This plate centres a robot joint's motor shaft on its strain wave gear, within 0.015 mm. Datum is the gear's flat face, z toward the motor; nothing may stand below z = 0. The part lies in a 170 mm bore against a ledge at z = 12 with a 146 mm opening, clamped by twelve M6 screws on a 158 circle that pass through it, beside a 5 mm dowel at 195°. It holds a 55 x 72 x 9 ball bearing, which takes up to about 450 N of thrust both ways, and on the motor side a 60 x 70 x 7 shaft seal. The motor's sleeve, 123 mm bore and 131 outside, stands at z = 12, drawn up by four M4 screws on a 136 circle from 30° that reach z = 4. A shaft collar turns at z = 24, and windings of 98.6 mm bore surround the space from z = 20.5. 1200 a year.

Centring decides how it is made: rim and bearing seat are turned in one chucking from 7075-T6 bar, so they share one axis. The rim is 0.01 mm over the housing's bore and the seat 0.02 mm under the bearing, so neither fit leaves play at 20 °C. The aluminium seat outgrows the steel bearing by 0.0008 mm per kelvin, so its press is gone at about 44 °C. At 60 °C the play is 0.013 mm, which lets the bearing stand 0.007 mm off the axis, about half of what is allowed. The bearing is therefore set in retaining compound, so that it can't creep round in a warm seat.

The bearing lies from z = 3.5 to 12.5, between a circlip on the gear's side and a 2 mm inner wall, and so takes thrust both ways. The seal sits behind that wall. As nothing may reach into the gear, the hub that houses both stands toward the motor. It is 84 mm across, well inside the windings, and ends at z = 22, 2 mm before the shaft's collar.

A pilot 2 mm high, 0.05 mm over size, centres the motor's sleeve. The 12 mm rim gives the M4 screws 8 mm of thread, and clearance holes let the gear screws and the dowel through.

CAD program (CadQuery, mm):

```python
"""Shoulder front plate. The locating bearing lies on the gear's side of its inner wall, behind a circlip; the shaft seal on the motor's side.
The gear's flat face, z = 0 in the brief, is at z = 47 here."""

import cadquery as cq

CLEARANCE = {2.5: 2.9, 3: 3.4, 4: 4.5, 5: 5.5, 6: 6.6, 12: 13.5}
PILOT_PRESS = 0.01  # in the ground seats that centre the wave generator: front plate in housing, shaft in cam
SLEEVE_PRESS = 0.05  # of both bearing plates in the stator sleeve
SEAT_PRESS = 0.02  # N6, round the locating bearing
CLIP_PLAY = 0.1  # of a circlip in its groove
LEAD_IN = 0.5
PILOT_HEIGHT = 2  # of the bearing plates in the stator sleeve
SNAP_RING, SNAP_GROOVE, SNAP_LAND = (2.3, 1.5), 0.6, 2  # circlips without lugs at the locating bearing: width and thickness, depth of groove, metal before it
BEARING_WALL = 2  # between locating bearing and shaft seal
TIE_START, TIE_COUNT = 30, 4
DOWEL_ANGLE = 195
GEAR_SCREWS = 12


class Module:
    """One size of joint. Its origin is the housing's output end; z runs to the cap, x along the branch."""

    def __init__(self, gear_d, gear_l, gear_screws, dowel, motor, plates, tie_screws, front_bearing, shaft_seal):
        # gear and output bearing
        self.gear_d = gear_d
        self.gear_l = gear_l
        self.gear_screws = gear_screws  # thread, circle, length
        self.dowel = dowel
        # motor
        self.motor = motor  # stator diameter, stack length, stator bore, rotor bore
        self.plates = plates  # front, rear
        self.tie_screws = tie_screws  # thread, circle, length
        self.front_bearing = front_bearing
        self.shaft_seal = shaft_seal

        self.ledge_z = self.gear_l + self.plates[0]
        # the wave generator lies at the front plate, so bearing and seal stand out toward the motor
        self.seal_z = self.gear_l + SNAP_LAND + SNAP_RING[1] + self.front_bearing[2] + BEARING_WALL
        self.shoulder_z = self.seal_z - BEARING_WALL
        self.front_bearing_z = self.shoulder_z - self.front_bearing[2]
        self.snap_z = self.front_bearing_z - SNAP_RING[1]
        self.nose_z = self.snap_z - SNAP_LAND
        self.sleeve_bore = self.motor[0] - 2


SHOULDER = Module(
    gear_d=170, gear_l=47, gear_screws=(6, 158, 60), dowel=5,
    motor=(125, 45, 96, 80), plates=(12, 7), tie_screws=(4, 136, 85), front_bearing=(55, 72, 9), shaft_seal=(60, 70, 7))


def section(*corners):
    """Half section of a round piece. A corner is (diameter, z) or (diameter, z, chamfer)."""
    points = []
    spots = [cq.Vector(c[0] / 2, c[1]) for c in corners]
    for k, (corner, spot) in enumerate(zip(corners, spots)):
        sides = (spots[k - 1], spots[(k + 1) % len(spots)])
        points += [spot + (p - spot).normalized() * corner[2] for p in sides] if len(corner) > 2 else [spot]
    return cq.Workplane("XZ").polyline(points).close()


def ring(bore, d, low, high):
    """Half section of a plain ring."""
    return section((bore, low), (d, low), (d, high), (bore, high))


def bearing_lands(size):
    """Outer diameter of the inner ring, and bore of the outer ring."""
    bore, d, _ = size
    return round(bore + 0.28 * (d - bore)), round(d - 0.28 * (d - bore))


s = SHOULDER

(m, circle, _), (tie, tie_circle, _) = s.gear_screws, s.tie_screws
hub, rim, top = s.front_bearing[1] + s.plates[0], s.gear_d + PILOT_PRESS, s.ledge_z + PILOT_HEIGHT
lip, seal, seat, pilot = bearing_lands(s.front_bearing)[1], s.shaft_seal[1], s.front_bearing[1] - SEAT_PRESS, s.sleeve_bore + SLEEVE_PRESS
mouth = s.seal_z + s.shaft_seal[2] + LEAD_IN

plate = section(
    (seat, s.nose_z, LEAD_IN), (rim, s.gear_l, 0.3), (rim, s.ledge_z, LEAD_IN), (pilot, s.ledge_z), (pilot, top, LEAD_IN),
    (hub, top), (hub, mouth, LEAD_IN), (seal, mouth, LEAD_IN), (seal, s.seal_z), (lip, s.seal_z), (lip, s.shoulder_z), (seat, s.shoulder_z),
).revolve(360, (0, 0), (0, 1))
groove = ring(lip, s.front_bearing[1] + 2 * SNAP_GROOVE, s.snap_z - CLIP_PLAY, s.front_bearing_z).revolve(360, (0, 0), (0, 1))

result = (
    plate.cut(groove)
    .copyWorkplane(cq.Workplane("XY", origin=(0, 0, s.ledge_z)))
    .polarArray(circle / 2, 0, 360, GEAR_SCREWS)
    .hole(CLEARANCE[m])
    .polarArray(tie_circle / 2, TIE_START, 360, TIE_COUNT)
    .hole(tie)
    .polarArray(circle / 2, DOWEL_ANGLE, 360, 1)
    .hole(s.dowel + 0.2)
)
```
